The wheels of a massage robot come off by hand for washing, and this part holds each one on its drive shaft until then. The shaft ends in a hexagon, 5.0 mm across flats. Measured inward from its end, a head 1.2 mm long is followed by a round neck, 4.0 mm across, to 1.7 mm, which flares back to the full hexagon by 3.4 mm. The wheel may go on in any of six positions. Its hub has a slot 3.2 x 9.5 mm along the shaft and, 9.3 mm outside the shaft's end, a round seat of 10.6 mm. A coil spring, 8.6 mm across, presses on the part there with 2 to 3 N. To release, two parallel blades, 6.2 mm wide and 4.0 mm across both with their barbs, move in from 1.4 to 0.1 mm outside the shaft's end. A straight pull must not free the wheel. Yearly quantity: 80,000.

Two spring legs on a washer do this in one piece. The washer, 10.4 mm across and 1.1 mm thick, lies in the round seat under the spring, and a window lets the blades through. The legs run down the hub's slot, and each ends in a hook that reaches 0.4 mm behind the head. The neck is round, so the hooks find it in all six positions.

The locking faces are raked back by 0.2 mm, or 23.5°, and the shaft's designer is asked to hollow the head's underside to a cone of the same slope. The part needs both to withstand a straight pull, and until the head is hollowed it doesn't surely do so. Under a flat head the hooks would touch only with their tips. These lie 1.7 mm inside the legs' middle, so a pull would swing the hooks outward and only friction would hold them: its coefficient would have to reach 1.5 x 1.7 / 10.6 = 0.24, which wet plastic may not give. With no friction, about 7 N would free the wheel. On the cone, the hooks bear with the corners of their tips, 2.1 mm out and 1.4 mm aside, or 2.52 mm from the shaft's axis, so they are drawn inward by 0.43 x 2.1 / 2.52 = 0.36 of the pull. As this is more than 0.24, they hold even without friction; a slope of 17° would give only 0.25. The head stays 1.2 mm long at the hexagon's corners, so that the hooks can still swing clear of it; this leaves the wheel 0.26 mm of play along the shaft. Straight slides can't leave such a hollow, so on a moulded shaft the groove must be turned afterwards. The model below doesn't include the head. Ramps inside the legs meet the blades, which push each leg out by about 0.5 mm and lift the hooks clear.

With legs 1.1 mm thick, bent 8.8 mm from their root, the strain is 1.5 x 1.1 x 0.54 / 8.8² = 1.2%. ABS stands that for short presses. It is injection moulded without a slide: a core through the washer's window forms the ramps and locking faces, and draws straight out.

The model, in OpenSCAD:

```openscad
// Wheel latch. Two spring legs on a washer. Their hooks lock behind the hexagon's head, whichever way the wheel goes on; their locking faces are raked back. z runs outward along the shaft, whose end lies at z = 31.2.

$fn = 96;
eps = 0.01;

HEX = 5.0;
HEX_PLAY = 0.06;
LEDGE = 30;
LATCH_D = 10.4;
LATCH_Z = 40.5;
LATCH_T = 1.1;
LATCH_WINDOW = 2.15;
LEG_W = 3.0;
HOOK = 0.4;
HOOK_RAKE = 0.2;  // the rake is 23.5 degrees, like the hollow asked for under the hexagon's head
LEG_TIP = 28.2;
LEG_IN = 3.2;
LEG_OUT = 4.45;
RAMP = [33.1, 31.7];
LEG_DRAFT = 0.55;

root = LEG_IN + 0.08;
flat = HEX / 2 + HEX_PLAY;
lock = LEDGE - 0.1;

// The inner face of a leg, from the washer over the ramp to the hook.
latch_throat = [
    [root, LATCH_Z],
    [LEG_IN, RAMP[0]],
    [flat, RAMP[1]],
    [flat, lock - HOOK_RAKE]
];

leg = concat(
    [[root, LATCH_Z + eps]],
    latch_throat,
    [
        [HEX / 2 - HOOK, lock],
        [HEX / 2 - HOOK, lock - 0.4],
        [flat + 0.3, LEG_TIP],
        [LEG_OUT - 0.7, LEG_TIP],
        [LEG_OUT - 0.12, RAMP[0]],
        [LEG_OUT, LATCH_Z],
        [LEG_OUT, LATCH_Z + eps]
    ]
);

// Both legs in side view, drawn across the full width.
module leg_profiles() {
    rotate([90, 0, 90])
        linear_extrude(2 * LEG_W, center = true)
            for (s = [1, -1])
                polygon([for (p = leg) [s * p[0], p[1]]]);
}

// The legs' width, narrowing by the draft from the washer to the tips.
module leg_width() {
    wide = LEG_W / 2;
    narrow = wide - (LATCH_Z - LEG_TIP) * tan(LEG_DRAFT);
    slope = tan(LEG_DRAFT);
    rotate([90, 0, 0])
        linear_extrude(2 * LATCH_D, center = true)
            polygon([
                [-narrow + eps * slope, LEG_TIP - eps],
                [narrow - eps * slope, LEG_TIP - eps],
                [wide, LATCH_Z],
                [wide, LATCH_Z + 2 * eps],
                [-wide, LATCH_Z + 2 * eps],
                [-wide, LATCH_Z]
            ]);
}

module washer() {
    translate([0, 0, LATCH_Z])
        linear_extrude(LATCH_T)
            difference() {
                circle(d = LATCH_D);
                square([2 * LATCH_WINDOW, 2 * root], center = true);
            }
}

union() {
    intersection() {
        leg_profiles();
        leg_width();
    }
    washer();
}
```
